A rain gun stands on a tall upright water pipe, which is screwed into a socket inside a cart. Near the cart's roof the pipe needs a sideways support, or the jet's thrust would bend the joint below.

Requirements:
1. Pipe: 60.3 mm outside, with a G2 thread at its lower end. It is lowered through the support from above and turned as it is screwed in.
2. Frame: a 50.8 mm square cross tube. The pipe's axis is 79.6 mm behind the tube's rear face.
3. Height: the pipe is plain from 4 mm below the tube's underside to 20 mm above it. A weld seam begins there.
4. Force: 0.8 kN, level, from any direction as the gun turns.
5. Wet, outdoors; 100 a year.

The pipe must turn and slide in the support during fitting but lean on it in use, so a plain hole is enough. At 62 mm it leaves 0.85 mm all round, and the G2 thread passes through it.

The shape is a 90 mm disc run out straight to the tube, cut from 4.76 mm plate. That leaves 14 mm of steel beside the hole. The worst force is sideways: 800 N × 79.6 mm = 64 N m at the weld, or about 10 MPa over the 90 mm root. S235 is plenty, and a bolted clamp would add parts for no gain.

Laser cutting gives hole and outline in one go. The collar is welded to the tube's rear face, below the seam, and painted with the frame.

The part in CadQuery (millimetres):

```python
"""Riser collar. The pipe's axis is z, and the tube's rear face is at x = -79.6; z = 0 is the plate's underside, 4.8 mm above the tube's."""

import cadquery as cq

LIGHT = 4.76
TUBE = 50.8
HALF = TUBE / 2
PIPE = 60.3
BOX_L = 1450
POST_XS = (HALF, BOX_L / 2, BOX_L - HALF)
RISER_X = 830
COLLAR_W = 90
COLLAR_HOLE = PIPE + 1.7

collar = (
    cq.Workplane("XY")
    .moveTo(0, -COLLAR_W / 2)
    .threePointArc((COLLAR_W / 2, 0), (0, COLLAR_W / 2))
    .hLineTo(-(RISER_X - POST_XS[1] - HALF))
    .vLineTo(-COLLAR_W / 2)
    .close()
    .moveTo(0, 0)
    .circle(COLLAR_HOLE / 2)
    .extrude(LIGHT)
)

result = collar
```
